This is the crown of a steered wheel's fork: the plate between the kingpin and the fork's two sides.

Datum: the kingpin's axis and the lower face of its flange. The flange is 125 mm across, with six M12 threads on a 96 mm circle and a central spigot, 39.8 mm in diameter and 10 long, pointing down. The two side plates stand upright, their inner faces 82 mm either side of the axis. They run along the wheel's axle direction, from 72 mm outboard to about 231 mm inboard at the height of the flange face. The tyre's crown passes 46 mm below the flange face.

The wheel carries 7 kN. Scrubbing adds 5 kN sideways at the ground, up to 800 mm below the flange. Steering torque peaks at 900 N m. 240 a year, outdoors.

5 kN at 800 mm puts 4.0 kN m through the kingpin joint. Six bolts on a 96 mm circle share it, and the worst one pulls 4 × 4000 / (6 × 0.096) = 28 kN. That is under the 49 kN proof load of an M12 class 8.8 bolt, so the given flange is enough.

The plate is 15 mm S355, laser-cut. With bolt heads of 11.5 mm under it, 19 mm still remain above the tyre.

It is 164 mm wide, exactly the space between the sides, and 287 mm long, from 72 outboard to 215 inboard. Both long edges are therefore straight weld seams, which lead the bending into the sides over their length. The corners stay square.

A 40 mm hole centres the plate on the spigot, and six 13.5 mm holes clear the bolts. No machining is needed.

The part in CadQuery (millimetres):

```python
"""Fork top. Its lower face lies on z = 0, and the kingpin's flange seats on its upper face, z = 15; y points inboard."""

import cadquery as cq

CLEAR = {3: 3.4, 4: 4.5, 5: 5.5, 6: 6.6, 8: 9, 10: 11, 12: 13.5, 16: 17.5}
SHIM_T = 2
KING_BOLT_R = 48
KING_SPIGOT = 40
CARRIER_W = 160
FORK_TOP_T = 15
FORK_W = CARRIER_W + 2 * SHIM_T
FORK_END = -72

plate = (
    cq.Workplane("XY")
    .moveTo(-FORK_W / 2, FORK_END)
    .lineTo(FORK_W / 2, FORK_END)
    .lineTo(FORK_W / 2, 215)
    .lineTo(-FORK_W / 2, 215)
    .close()
    .extrude(FORK_TOP_T)
)
plate = plate.cut(cq.Workplane("XY").circle(KING_SPIGOT / 2).extrude(FORK_TOP_T))
plate = plate.cut(
    cq.Workplane("XY")
    .polarArray(KING_BOLT_R, 0, 360, 6)
    .circle(CLEAR[12] / 2)
    .extrude(FORK_TOP_T)
)

result = plate
```
